Four identical covers close the electronics bay of a quadcopter, between its two decks, and stiffen the decks against the arms' lift of 150 N each. That makes 400 a year.

Origin: aircraft centre, halfway between the decks; X runs out along a diagonal. The decks' inner faces are at z = ±30. Each has M4 clearance holes at (140, ±23), (130.1, ±67.9) and (105.4, ±92.6). Under the lower deck, the two screws at (140, ±23) also hold the socket of a landing leg. Each cover spans a quarter of the way round and meets the next one at 45° either side of X.

Hinge blocks stand outside, from 157 mm out. Posts inside reach 128 mm along the diagonal, and at two of the covers a battery socket under the upper deck reaches 132 mm. An arm's leads pass through a 20 mm grommet, made for 1.5 mm panels, centred at (118.8, -93.3, 0) and facing 45° to the right of X. The bay's converters need some air. Dew gets everywhere.

A web that must be screwed to two decks is a channel, so this is one sheet with flanges top and bottom. I take 5052-H32 because it bends without cracking at a 1.6 mm radius, and 1.52 mm because the grommet wants it.

The wall stands 150 mm from the centre, about 7 mm inside the hinge blocks. It has a middle face and two wings bent 45°, each ending 0.5 mm short of the joint, so neighbours leave a 1 mm seam.

The flanges turn inward and are 17 mm deep, which puts the screw line 7 mm from their edge and keeps them 5 mm clear of the posts and 1 mm clear of the battery sockets, so they can't be made deeper. They stop short of the corners so that the wings can bend. M4 has a 0.7 mm pitch and would get only two threads in this sheet, so twelve clinch nuts take the screws.

One wing has the grommet's hole. The other has six slots of 3 x 36 mm for air. The flanges are bent first, then the wings.

The part in FreeCAD (millimetres):

```python
"""Side cover. A channel from one hinge block to the next, screwed to both decks: the web that takes the arms' lift to the posts. One wing has a grommet hole, the other vents."""

import math
import FreeCAD as App
import Part
from FreeCAD import Vector


def polar(r, angle):
    return r * math.cos(math.radians(angle)), r * math.sin(math.radians(angle))


def turned(point, angle):
    return polar(math.hypot(*point), math.degrees(math.atan2(point[1], point[0])) + angle)


SHEET = 1.52
BAY = 60  # between the decks
CABLE_HOLE = 20
LEG_TOP_R = 182
SOCKET_INNER = [(-42, -23), (-42, 23)]
COVER_APOTHEM, COVER_FLANGE, COVER_FLANGE_HALF, COVER_BEND_R, COVER_SEAM = 150, 17, 54, 1.6, 1
COVER_SCREW_R, CLINCH = LEG_TOP_R + SOCKET_INNER[0][0], (7.9, 2, 5.4, 0.9)  # M4 clinch nut: body, its height, shank, its length
WING_SCREWS = [turned((COVER_SCREW_R, -side * y), side * 45) for side in (1, -1) for y in (9, 44)]
COVER_NUTS = [(COVER_SCREW_R, y) for _, y in SOCKET_INNER] + WING_SCREWS
COVER_HOLE_Y = 18
COVER_VENTS = (-32, 6, 7, 3, 36)  # y, count, pitch, width, height

ORIGIN, X, Y, Z = Vector(0, 0, 0), Vector(1, 0, 0), Vector(0, 1, 0), Vector(0, 0, 1)


def flange(t, r, height):
    """Section of a sheet's edge, bent up square: the bend begins at the origin, on the underside."""
    def on_bend(radius, angle):
        x, z = polar(radius, angle)
        return Vector(x - t - r, 0, z)

    outer = [on_bend(t + r, a) for a in (0, 45, 90)]
    inner = [on_bend(r, a) for a in (90, 45, 0)]
    tip = [Vector(-height, 0, t + r), Vector(-height, 0, r)]
    return Part.Face(Part.Wire([
        Part.Arc(*outer).toShape(),
        Part.LineSegment(outer[-1], tip[0]).toShape(),
        Part.LineSegment(tip[0], tip[1]).toShape(),
        Part.LineSegment(tip[1], inner[0]).toShape(),
        Part.Arc(*inner).toShape(),
        Part.LineSegment(inner[-1], outer[0]).toShape(),
    ]))


def cover_line(apothem):
    """One side of the octagon, and half of each neighbour."""
    half, end = apothem * math.tan(math.radians(22.5)), turned((apothem, -COVER_SEAM / 2), 45)
    return [(end[0], -end[1]), (apothem, -half), (apothem, half), end]


def cover_flanges():
    """Each side's heading, and where its flanges begin and end along it."""
    return [(-45, COVER_SEAM / 2, COVER_FLANGE_HALF), (0, -COVER_FLANGE_HALF, COVER_FLANGE_HALF), (45, -COVER_FLANGE_HALF, -COVER_SEAM / 2)]


def upright_edges(shape, x):
    """The upright edges at this x."""
    return [e for e in shape.Edges
            if e.BoundBox.ZLength > BAY / 2 and all(abs(v.X - x) < 1e-3 for v in e.Vertexes)]


def vent(y, width, height):
    """An upright slot through the sheet of the side at heading 0."""
    x, r, h = COVER_APOTHEM, width / 2, (height - width) / 2
    a, b, c, d = Vector(x, y + r, -h), Vector(x, y + r, h), Vector(x, y - r, h), Vector(x, y - r, -h)
    outline = Part.Wire([
        Part.LineSegment(a, b).toShape(),
        Part.Arc(b, Vector(x, y, h + r), c).toShape(),
        Part.LineSegment(c, d).toShape(),
        Part.Arc(d, Vector(x, y, -h - r), a).toShape(),
    ])
    return Part.Face(outline).extrude(X * -SHEET)


y, count, pitch, width, height = COVER_VENTS
flat = BAY / 2 - SHEET - COVER_BEND_R

points = cover_line(COVER_APOTHEM) + cover_line(COVER_APOTHEM - SHEET)[::-1]
wall = Part.Face(Part.makePolygon([Vector(px, py, -flat) for px, py in points + points[:1]])).extrude(Z * (2 * flat))
wall = wall.makeFillet(COVER_BEND_R + SHEET, upright_edges(wall, COVER_APOTHEM))
wall = wall.makeFillet(COVER_BEND_R, upright_edges(wall, COVER_APOTHEM - SHEET))

flanges = []
for heading, start, end in cover_flanges():
    section = flange(SHEET, COVER_BEND_R, COVER_FLANGE).translated(Vector(COVER_APOTHEM, start, flat))
    upper = section.extrude(Y * (end - start)).rotated(ORIGIN, Z, heading)
    flanges += [upper, upper.rotated(ORIGIN, X, 180)]  # half a turn takes it to the lower edge of the opposite wing
cover = wall.multiFuse(flanges).removeSplitter()

holes = [Part.makeCylinder(CLINCH[2] / 2, BAY + 2, Vector(px, py, -BAY / 2 - 1)) for px, py in COVER_NUTS]
cable_hole = Part.makeCylinder(CABLE_HOLE / 2, SHEET, Vector(COVER_APOTHEM - SHEET, COVER_HOLE_Y, 0), X)
holes.append(cable_hole.rotated(ORIGIN, Z, -45))
for i in range(count):
    holes.append(vent(y + (i - (count - 1) / 2) * pitch, width, height).rotated(ORIGIN, Z, 45))

result = cover.cut(holes)
Part.show(result)
```
